Behind the front air intake of an RF match network lies a live coil. This part is a second, earthed screen between the two. Datum: x from the centreline, y from the case's front face, z from the mounting plate's underside, in mm.
- The intake is a field of small holes, 128 wide and 160 high, centred at x 0, z 131, with 7,500 mm² open.
- The front panel's inner face is at y 2. It has M4 clearance holes at x ±62.4, z 53/131/209, each with a 5 long spacer behind it.
- Screws come from the front; nobody can hold a nut behind.
- The screen must be less of a throttle than the intake.
- Room: x ±80, y 7 to 12, z 20 to 320.
- It carries no load but its own weight.
- 400 a year.

With only its own weight to carry and six fixing points round the edge, the screen can be a flat sheet without flanges. It is 2 mm 5052-H32 aluminium, turret punched.

At 140 x 172 mm it overlaps the intake by about 6 mm on every side. It has 189 holes of 8 mm, which leave 189 × 50 = 9,500 mm² open against the intake's 7,500 mm², so the intake stays the narrower of the two. The webs are 2 mm.

The holes need not line up with the intake's. The 5 mm gap lets the air cross from one pattern to the other; laid face to face, the webs of each sheet would close part of the other's holes.

Six M4 clinch nuts sit in the solid border, so the screws can be driven from the front alone. The perforated field is kept to 112 x 148 mm to leave that border whole.

CAD program (build123d, mm):

```python
"""Inner screen."""

import math
from build123d import *

X = Vector(1, 0, 0)
Y = Vector(0, 1, 0)
DOWN = (Align.CENTER, Align.CENTER, Align.MAX)
SIDES = LEFT, RIGHT = -1, 1  # signs of x
CLINCH = {3: (4.2, 6.3, 1.5), 4: (5.4, 7.9, 2), 5: (6.4, 8.7, 2)}  # hole, body, height
T = 2  # sheet thickness
GRILLE, GRILLE_Z = (3.6, 31, 5.2, 25, 5.2), 131
SCREEN_VENT, SCREEN_SIZE, SCREEN_GAP = (8, 15, 10, 13, 8.7), (140, 172), 5


def seats(way, points):
    """Places on a face that looks along way."""
    return [Plane(p, x_dir=Y if way.X else X, z_dir=way).location for p in points]


def on_front(*points):
    return seats(-Y, [(x, 0, z) for x, z in points])


def around(places, points, lift=0):
    return [at * Pos(x, y, lift) for at in places for x, y in points]


def raised(places, lift):
    return around(places, [(0, 0)], lift)


GRILLE_SCREWS = [(s * (GRILLE[3] - 1) * GRILLE[4] / 2, GRILLE_Z + k * (GRILLE[1] - 1) * GRILLE[2] / 2) for s in SIDES for k in (-1, 0, 1)]
FRONT_SCREEN = on_front(*GRILLE_SCREWS)


def vent(pattern, u, v, without=()):
    """The holes of a staggered field about u, v; its lines run along v."""
    d, count, pitch, lines, spacing = pattern
    points = [(u + (i - (lines - 1) / 2) * spacing, v + (j - (count - 1 - i % 2) / 2) * pitch)
              for i in range(lines) for j in range(count - i % 2)]
    return [Wire.make_circle(d / 2, Plane(p)) for p in points if all(math.dist(p, q) > 1.2 * pitch for q in without)]


def sheet(plane, u, v, holes=()):
    """A flat rectangle of sheet that rises from the plane."""
    rim = Wire.make_polygon([(u[0], v[0]), (u[1], v[0]), (u[1], v[1]), (u[0], v[1])])
    extrude(plane * Face(rim, holes), T, dir=plane.z_dir)


def pierce(places, d):
    """Holes through the sheets under these seats."""
    with Locations(places):
        Cylinder(d / 2, 2 * T, align=DOWN, mode=Mode.SUBTRACT)


w, h = SCREEN_SIZE
with BuildPart() as screen:
    sheet(Plane.XZ.offset(-2 * T - SCREEN_GAP), (-w / 2, w / 2), (GRILLE_Z - h / 2, GRILLE_Z + h / 2), vent(SCREEN_VENT, 0, GRILLE_Z))
    pierce(raised(FRONT_SCREEN, -SCREEN_GAP), CLINCH[4][0])

result = screen.part
```
